Two long rails carry the cell's belt conveyor, one on each side. 120 a year. Lengths are from the rail's middle, heights from its mid-height.

The roller axes lie 885 mm to each side. Blocks hold them and meet the rail's ends 33 mm inside the axes, each with two M8 screws along the rail, 15 mm above and below. Cross ties bear on the inner face at -560, -277, 222 and 700 mm; an M8 x 45 bolt from outside goes 15 mm into each.

Legs stand under the rail at about -800, -235 and 640 mm, with M6 screws. Sensors, a camera hood and a measuring wheel are clamped on with M6 screws and must be movable along the line.

The belt's two strands pull 880 N each, shared by both rails. The rail itself may not stand above the belt's top, 30 mm up.

Movable sensors and legs ask for slots along the whole length, so I take slotted aluminium profile and let M6 slot nuts do the fastening.

A 30 x 60 mm section, upright, ends level with the belt's top. Its two cores lie 15 mm above and below the middle, just where the end blocks' screws come. They are 6.8 mm across, the core size of M8, so each end only needs tapping, 22 mm deep.

The length is 2 x (885 - 33) = 1,704 mm, sawn square. Each rail takes 880 N of belt pull as compression, less than 2 MPa.

Four 9 mm holes at mid-height pass the tie bolts; 30 mm of rail leaves 15 mm of an M8 x 45 for the tie. The holes miss both cores. The profile is anodised after drilling. The same rail serves both sides.

The model, in CadQuery:

```python
"""Conveyor rail."""

import cadquery as cq

CLEAR = {3: 3.4, 4: 4.5, 5: 5.5, 6: 6.6, 8: 9, 10: 11, 12: 13.5}  # ISO 273 clearance holes
CELL = 30
SLOT = 8.2
SLOT_LIP = 2.1
CORE = 6.8
PROFILE_CORNER = 2
RAIL_LENGTH = 1704
TIE_XS = (-560, -277, 222, 700)
SIDES = (-1, 1)


def profile(length):
    """Slotted profile along x, one cell wide and two high."""
    half, wide, floor = CELL / 2, 0.275 * CELL, 0.2 * CELL
    side = [(SLOT / 2, half), (SLOT / 2, half - SLOT_LIP), (wide, half - SLOT_LIP), (wide, wide + 1.55), (floor - 1.55, floor)]
    cores = [(0, -half), (0, half)]

    body = cq.Workplane("XY").box(length, CELL, 2 * CELL).edges("|X").fillet(PROFILE_CORNER)
    body = body.cut(cq.Workplane("YZ").pushPoints(cores).circle(CORE / 2).extrude(length / 2, both=True))

    slot = (
        cq.Workplane("YZ")
        .polyline([(-x, y) for x, y in side] + side[::-1])
        .close()
        .extrude(length / 2, both=True)
    )
    for (y, z), end_turn in zip(cores, (180, 0)):
        for turn in (90, 270, end_turn):
            body = body.cut(slot.rotate((0, 0, 0), (1, 0, 0), turn).translate((0, y, z)))

    quarter = [(half - SLOT_LIP, half - wide - 2), (wide + 0.7, half - wide - 2), (floor - 1.5, half - floor + 0.2)]
    # The last point of the quarter sits on the upper edge of the middle chamber.
    quarter[2] = (wide - 0.75, half - floor + 0.2) if False else quarter[2]
    upper = quarter + [(-x, y) for x, y in quarter[::-1]]
    chamber = (
        cq.Workplane("YZ")
        .polyline(upper + [(-x, -y) for x, y in upper])
        .close()
        .extrude(length / 2, both=True)
    )
    return body.cut(chamber)


def core_threads(length):
    """Plain holes into the cores, from both ends."""
    holes = cq.Workplane("YZ")
    for s in SIDES:
        holes = holes.add(
            cq.Workplane("YZ", origin=(s * length / 2, 0, 0))
            .pushPoints([(0, -CELL / 2), (0, CELL / 2)])
            .circle(8 / 2)
            .extrude(-s * 22)
        )
    return holes.combine()


def make_conveyor_rail():
    ties = (
        cq.Workplane("XZ")
        .pushPoints([(x, 0) for x in TIE_XS])
        .circle(CLEAR[8] / 2)
        .extrude(CELL / 2, both=True)
    )
    return profile(RAIL_LENGTH).cut(core_threads(RAIL_LENGTH)).cut(ties)


result = make_conveyor_rail()
```
